A hand pump has two spring-loaded relief valves, one opening at 13 bar and one at 690. Design one housing for both, to be set on a test block and then screwed into the pump as a unit. 800 a year.

Datum: the face that seals on the pump. The port is M10 x 1, 12 mm deep, under a bonded seal 16 mm outside and 1.5 thick. The valve stands in the oil tank, so it may spill where it likes. An M8 rod runs parallel to it, 20 mm from axis to axis.

Inside go a poppet with a 60° cone for a 2 mm seat, 9.9 mm over its flange and 6 mm from seat to spring; a spring 9.5 mm outside, 29 mm long when set; and an M12 x 16 set screw with an M12 lock nut, 6 mm high. The stronger spring pushes with 215 N. No setting may let the screw touch the poppet, whose stem ends 18 mm from the seat.

I make the housing from 16 mm hexagon bar in C45, sawn, turned and cross-drilled. The hexagon fits a spanner, backs the 16 mm seal and clears the rod.

Below the datum an M10 x 1 stud, 11 mm long, has a 3 mm way through it. At 690 bar the end thrust of 5.6 kN on the thread relief, 50 mm² net, gives about 113 MPa.

The seat is a 2 mm hole in the floor, whose top lies 4 mm above the datum. Above it a 10.2 mm bore guides the poppet's flange and the spring. A 3 mm cross hole just above the floor lets the oil out on both sides.

With the spring set, the screw's end stands at 4 + 6 + 29 = 39 mm. The body is 49 mm long, and the M12 thread goes only 13 mm down, to 36 mm. The poppet's stem ends at 22 mm, so the screw runs out of thread 14 mm before it.

The model, in CadQuery:

```python
"""Relief body. A cartridge that is set and locked on a test block before it goes in."""

from math import cos, radians, tan
import cadquery as cq

HEAD_R = 110
PLUG_L = 8
RELIEF_AF = 16
RELIEF_L = 49
RELIEF_FLOOR = 4
RELIEF_SEAT = 2
RELIEF_BORE = 10.2
RELIEF_THREAD = 13
RELIEF_WAY = 3
STUD_RELIEF = (4.25, -1.5, 0)
STUD_OUT = [(4.3, -PLUG_L - 3), (5, -2.3 - PLUG_L), (5, 0)]


def spin(outline):
    """Revolves what lies between an outline and the z axis."""
    return (
        cq.Workplane("XZ")
        .polyline([(0, outline[0][1]), *outline, (0, outline[-1][1])])
        .close()
        .revolve(360, (0, 0, 0), (0, 1, 0))
    )


def groove(root, start, end):
    return cq.Workplane("XY", origin=(0, 0, start)).circle(HEAD_R).circle(root).extrude(end - start)


def point(d, angle=140):
    """Length of a drill's point."""
    return d / 2 / tan(radians(angle / 2))


stud = spin(STUD_OUT).cut(groove(*STUD_RELIEF))

way_end = 1 + point(RELIEF_WAY)
way = (
    cq.Workplane("XZ")
    .polyline([(0, STUD_OUT[0][1]), (RELIEF_WAY / 2, STUD_OUT[0][1]), (RELIEF_WAY / 2, 1), (0, way_end)])
    .close()
    .revolve(360, (0, 0, 0), (0, 1, 0))
)

cross_hole = (
    cq.Workplane("XZ", origin=(0, 0, RELIEF_FLOOR + 2))
    .circle(3 / 2)
    .extrude(RELIEF_AF, both=True)
)

result = (
    cq.Workplane("XY")
    .polygon(6, RELIEF_AF / cos(radians(30)))
    .extrude(RELIEF_L)
    .union(stud)
    .faces(">Z")
    .workplane(origin=(0, 0, RELIEF_L))
    .hole(RELIEF_BORE, RELIEF_L - RELIEF_FLOOR)
    .faces(">Z")
    .workplane(origin=(0, 0, RELIEF_L))
    .hole(12, RELIEF_THREAD)
    .faces(">Z")
    .workplane(origin=(0, 0, RELIEF_L))
    .hole(RELIEF_SEAT)
    .cut(way)
    .cut(cross_hole)
)
```
